A washing cabinet has a door that slides straight up and down by 1,125 mm in front of its opening. We need the seal for the two upright sides, 80 pieces a year.

Take the door's inner face as x = 0, with x counting into the cabinet. The jamb is a 1.5 mm stainless flange square to the door, flat from x = 7.5 to 35. It has ten 3.2 mm holes for 4.2 mm tapping screws, at x = 20.5 and 110 mm pitch, the lowest 60 mm above the sill's top. The door overlaps the jamb by 40 mm, and can float 1 mm toward or away from it. The seal has to cover from the sill up to the lintel's own seal, 1,115 mm higher; below the sill's top there are 10 mm of room. Stay within 25 mm of the jamb, because the load passes there. Inside, flat jets throw water with detergent and oil at up to 70 °C. The door must not need pressing shut.

Because the door slides past, the seal is a wiping lip and not a bulb that has to be squeezed. It is an extruded NBR profile, which stands the oil, cut to 1,120 mm so that it runs 5 mm below the sill's top.

A flange 26 wide and 3 thick lies on the jamb. From its front edge a 2 mm lip leans 15 mm into the opening and toward the door. Spray from inside strikes the lip's back and presses it onto the door, so the seal needs no closing force.

Left free, the tip would stand 2.5 mm beyond the door's face. With the door 1 mm away, 1.5 mm of bend remains.

Ten 4.8 mm holes at 110 mm pitch, pierced in a jig, take 4.2 mm tapping screws, so a worn seal can be changed. Under their heads goes a stainless strip 25 wide and 2 thick, which presses the whole flange onto the jamb; without it the rubber would gape between the screws.

The model, in FreeCAD:

```python
"""Jamb seal.

x = 0 is the line of its screws, 20.5 into the cabinet from the door's inner face.
The jamb's face is z = 0, with the opening toward -z; y runs along the jamb from the seal's middle.
DOOR_X, WIPER_SCREW_X and the heights count from the cabinet's front and the ground.
"""

import FreeCAD as App
import Part
from FreeCAD import Vector

SKIN_HOLE = 4.8
WALL = 1.5
LINTEL_Z = 1778
WIPER_SCREW_X = 85
WIPER_T = 3
WIPER_PRESS = 2.5
WIPER_LEAN = 15
STRIP_W = 25
JAMB_SEAL_Z = (643, LINTEL_Z - WIPER_LEAN)
JAMB_SCREWS = range(-495, 496, 110)  # from the seal's middle
DOOR_X = 38
DOOR_TUBE = 50
DOOR_FACE = DOOR_X + DOOR_TUBE / 2 + WALL


def holes(d, spots, reach=70):
    """Holes that reach so far to each side of their spots."""
    return [Part.makeCylinder(d / 2, 2 * reach, Vector(x, y, -reach)) for x, y in spots]


half = (JAMB_SEAL_Z[1] - JAMB_SEAL_Z[0]) / 2
screws = JAMB_SCREWS

back, tip = STRIP_W / 2, DOOR_FACE - WIPER_PRESS - WIPER_SCREW_X
points = [
    (back, 0),
    (-back - 1, 0),
    (tip, 1.2 - WIPER_LEAN),
    (tip + 1.6, -WIPER_LEAN),
    (-back - 0.6, -WIPER_T),
    (back, -WIPER_T),
]
outline = Part.makePolygon([Vector(x, -half, z) for x, z in points + points[:1]])
seal = Part.Face(outline).extrude(Vector(0, 2 * half, 0))
seal = seal.cut(holes(SKIN_HOLE, [(0, y) for y in screws]))

result = seal
Part.show(result)
```
